At the end of a toothed-belt drive, a flanged idler wheel turns on a fixed axle. This piece holds the axle. Positions are from the wheel's axis and its mid-plane.

- Mounting surface: flat, parallel to the axis, 47 mm from it. It has four M6 threads, 18 mm to each side along the belt, at 58 and 110 mm from the mid-plane.
- At one installation that surface is only a strip, from 44 to 124 mm behind the mid-plane, with both edges rounded to 9 mm.
- At the other it is only the ends of four standoffs, 22 mm across and 21 mm long, one round each screw; the threads lie behind them.
- The axle's end bears on the piece 14 mm behind the mid-plane. An M6 screw from behind holds it, 3 mm off the wheel's axis, away from the mounting surface.
- A guard needs two M4 threads in that same face, 18 mm to each side and 28 mm from the axis towards the mounting surface.
- The belt pulls with up to 690 N, parallel to the mounting surface.
- 240 a year, indoors.

Two faces at a right angle are needed, one for the axle and one for the mounting surface, so one folded angle does it. It is laser-cut from 5 mm S235, folded once and zinc-plated.

The belt pulls about 45 mm from the middle of the mounting flange. That twists the overhang between bolts and upright: 690 x 45 / (68 x 5² / 3) gives about 55 MPa of shear, which mild steel carries easily.

The flange ends 122 mm behind the wheel's mid-plane, so it doesn't reach past the narrow strip. The piece is 68 mm wide, which leaves 16 mm from each bolt's centre to the edge. The upright ends 23 mm beyond the axis, with 14 mm corners cut off. Its 5 mm thickness takes the M4 threads directly, without nuts behind.

The part in FreeCAD (millimetres):

```python
"""Idler bracket. The wheel turns about the z axis and its mid-plane lies at z = 34; the mounting surface lies at y = -47."""

import math
import FreeCAD as App
import Part
from FreeCAD import Vector

Y = Vector(0, 1, 0)
Z = Vector(0, 0, 1)
BOTH = (-1, 1)
DRIVE_H = 47
BRACKET_T = 5
BRACKET_HALF = 34
FLANGE_END = -88
BOLT_Z = (-76, -24)
IDLER_BOLTS = [(s * 18, z) for s in BOTH for z in BOLT_Z]
PULLEY_Z = (23, 45)
ECCENTRIC = 3
IDLER_GUARD = (24, 23)
CLEAR = {3: 3.4, 4: 4.5, 5: 5.5, 6: 6.6, 8: 9, 10: 11}


def angle_bracket(z, back, reach, height):
    """Its upright's pulley side lies at z; its flange lies on the mounting face."""
    t = BRACKET_T
    bend_y, bend_z = 2 * t - DRIVE_H, z - 2 * t

    def at(y, z):
        return Vector(-back, y, z)

    def bend_middle(r):
        return at(bend_y - r * math.sqrt(0.5), bend_z + r * math.sqrt(0.5))

    outer = [at(-DRIVE_H, FLANGE_END), at(-DRIVE_H, bend_z), at(bend_y, z), at(height, z)]
    inner = [at(height, z - t), at(bend_y, z - t), at(t - DRIVE_H, bend_z), at(t - DRIVE_H, FLANGE_END)]
    profile = Part.Wire([
        Part.LineSegment(outer[0], outer[1]).toShape(),
        Part.Arc(outer[1], bend_middle(2 * t), outer[2]).toShape(),
        Part.LineSegment(outer[2], outer[3]).toShape(),
        Part.LineSegment(outer[3], inner[0]).toShape(),
        Part.LineSegment(inner[0], inner[1]).toShape(),
        Part.Arc(inner[1], bend_middle(t), inner[2]).toShape(),
        Part.LineSegment(inner[2], inner[3]).toShape(),
        Part.LineSegment(inner[3], outer[0]).toShape(),
    ])
    sheet = Part.Face(profile).extrude(Vector(back + reach, 0, 0))
    corners = [e for e in sheet.Edges
               if abs(e.CenterOfMass.y - height) < 1e-4 and abs(e.Length - t) < 1e-4]
    return sheet.makeChamfer(14, corners)


AXLE_Z = (PULLEY_Z[0] - 3, PULLEY_Z[1] - 1)

part = angle_bracket(AXLE_Z[0], BRACKET_HALF, BRACKET_HALF, IDLER_GUARD[1])

# Clearance holes for the mounting screws and the axle screw
holes = [Part.makeCylinder(CLEAR[6] / 2, BRACKET_T, Vector(x, -DRIVE_H, z), Y) for x, z in IDLER_BOLTS]
holes.append(Part.makeCylinder(CLEAR[6] / 2, BRACKET_T, Vector(0, ECCENTRIC, AXLE_Z[0] - BRACKET_T), Z))

# M4 threads for the idler guard
holes += [Part.makeCylinder(4 / 2, BRACKET_T, Vector(s * 18, -28, AXLE_Z[0] - BRACKET_T), Z) for s in BOTH]

result = part.cut(holes)
Part.show(result)
```
